In the first planetary stage of a robot joint, three planets turn on 4 mm pins pressed into a steel carrier. We want the pins propped at their free ends and the planets kept on them.

Measure from the carrier's rear face. The pins stand on a 19.2 mm circle from 0° and end at 9.1 mm; their seats in the carrier, which is 42CrMo4 at 30 HRC, are 2.7 mm deep and held within a 0.02 mm position zone. Each carries 0.56 kN at peak, centred at 4 mm. Planets are 15 mm across, and with washers and end play they need exactly 8 mm of height. M2 countersunk screws come through the carrier on a 21 mm circle from 60° and reach 5.1 mm past its face. A 5.8 mm sun gear enters from the rear. The housing wall is at 9.9 mm, and the ring gear's teeth limit the diameter to 32 mm. The pins are already pressed when this part goes on.

Three pins already fixed can't be entered into three tight holes, so these seats are 4.03 mm and slip on. They are held within a 0.02 mm position zone, and the pins themselves locate the part.

Held fast, it would take (4 + 1.35) / (8.55 + 1.35) = 54% of each pin's load, about 0.30 kN. That is a modest load for 7075-T6, which is light and quick to mill.

But all three pins push it round the same way, with 3 × 0.30 kN × 9.6 mm = 8.7 N m, and only the grip of its screws passes that on to the carrier. Three M2 screws at about 0.5 kN each, with a friction of 0.15, hold 3 × 0.5 kN × 0.15 × 10.5 mm = 2.4 N m. So at peak the keeper slips and props each pin with only about 0.08 kN: as drawn, it misses the need for a prop. The pins themselves would bear that: 0.56 kN × 4 mm = 2.2 N m bends a 4 mm pin to 360 MPa, which is little for a hardened one. The weak spot is the edge of its seat in the carrier. The countersink at the seat's mouth takes 0.2 mm and the chamfer on the pin 0.3 mm, so only 2.2 mm bears. With the pin alone the edge would see 560 / (4 × 2.2) + 6 × 560 × 5.3 / (4 × 2.2²) = 980 MPa, where the steel yields at about 750 MPa. With the keeper's 0.08 kN it still sees 480 / (4 × 2.2) + 6 × (560 × 5.3 − 80 × 9.8) / (4 × 2.2²) = 730 MPa, which leaves no margin.

So the keeper must be dowelled to the carrier, with three 1.5 mm dowels on a 24 mm circle, each 10° beside a screw. Their holes are reamed through the legs and 2 mm into the carrier while the two are screwed together on the pins, before the planets go in. Each dowel carries 8.7 N m / (3 × 12 mm) = 0.24 kN, which is 140 MPa in shear, and the keeper then takes its full 0.30 kN from each pin.

The keeper starts as a turned ring, 27 mm across and 9.5 mm high. Three 15.8 mm pockets make room for the planets and leave a 1.5 mm plate on three legs. The legs are 8 mm long and so set the end play; their feet and the washer faces are cut from one zero. Each leg has an M2 thread 6 mm deep. The pin seats end in a 0.3 mm ledge with a 3.5 mm hole, which keeps a loose pin off the housing wall. The 10 mm bore lets the sun in.

CAD program (FreeCAD, mm):

```python
"""Keeper plate. The pins locate it, and it shuts them in. Its three legs are screwed to the carrier, and their length sets the planets' end play."""

import FreeCAD as App
import Part
from FreeCAD import Vector

EDGE = 0.2
FIT = 0.03
PITCH = {2: 0.4, 2.5: 0.45, 3: 0.5, 4: 0.7}
RUN_OUT = 1.75  # pitches drilled beyond a blind thread
CARRIER_SCREWS = (21, 3, 60)  # circle, count, start
CARRIER_SCREW_D = 2
MODULE, SUN, PLANET = 0.4, 12, 36
NEEDLES_BORE, NEEDLES_WIDTH = 4, 7
WASHER_WIDTH = 0.3
PLANETS = 3
END_PLAY = 0.2
INPUT_PINS = (MODULE * (SUN + PLANET), PLANETS, 0)  # circle, count, start
INPUT_PIN_D = NEEDLES_BORE
KEEPER_PIN_SEAT, KEEPER_PIN_PILOT = INPUT_PIN_D + FIT, 3.5  # stock oversize reamer and its drill: the keeper slips over all three pins
PIN_LEDGE_T = 0.3
INPUT_GAP = NEEDLES_WIDTH + 2 * WASHER_WIDTH + 2 * END_PLAY
CARRIER_D = 27
KEEPER_T, KEEPER_BORE, KEEPER_LEG_BORE, KEEPER_ROOM, KEEPER_THREAD_L = 1.5, 10, 14, 15.8, 6
KEEPER_H = INPUT_GAP + KEEPER_T
Z = Vector(0, 0, 1)


def around(holes, tool):
    """Copies of a tool, made on the z axis, at each of the holes."""
    circle, count, start = holes
    moved = tool.translated(Vector(circle / 2, 0, 0))
    return [moved.rotated(Vector(0, 0, 0), Z, start + k * 360 / count) for k in range(count)]


def turned(profile):
    """The solid turned about the z axis from the (diameter, z) corners of its half section."""
    points = [Vector(d / 2, 0, z) for d, z in profile]
    section = Part.Face(Part.makePolygon(points + points[:1]))
    return section.revolve(Vector(0, 0, 0), Z, 360)


def tapped_hole(d, depth):
    """The room of a blind thread and its drilled run-out, up from z = 0."""
    hole = Part.makeCylinder(d / 2, depth)
    drill = Part.makeCylinder((d - PITCH[d]) / 2, depth + RUN_OUT * PITCH[d])
    return hole.fuse(drill).removeSplitter()


KEEPER_PROFILE = [
    (KEEPER_LEG_BORE, 0),
    (CARRIER_D - 2 * EDGE, 0),
    (CARRIER_D, EDGE),
    (CARRIER_D, KEEPER_H),
    (KEEPER_BORE, KEEPER_H),
    (KEEPER_BORE, INPUT_GAP),
    (KEEPER_LEG_BORE, INPUT_GAP),
]

thread = tapped_hole(CARRIER_SCREW_D, KEEPER_THREAD_L)
room = Part.makeCylinder(KEEPER_ROOM / 2, INPUT_GAP)
pilot = Part.makeCylinder(KEEPER_PIN_PILOT / 2, KEEPER_H + 1)
seat = Part.makeCylinder(KEEPER_PIN_SEAT / 2, KEEPER_T - PIN_LEDGE_T, Vector(0, 0, INPUT_GAP))
sink_r = INPUT_PIN_D / 2 + EDGE
sink = Part.makeCone(sink_r, KEEPER_PIN_SEAT / 2, sink_r - KEEPER_PIN_SEAT / 2, Vector(0, 0, INPUT_GAP))

keeper = turned(KEEPER_PROFILE)
for tool in (room, pilot, seat, sink):
    for copy in around(INPUT_PINS, tool):
        keeper = keeper.cut(copy)
for copy in around(CARRIER_SCREWS, thread):
    keeper = keeper.cut(copy)

result = keeper.removeSplitter()
Part.show(result)
```
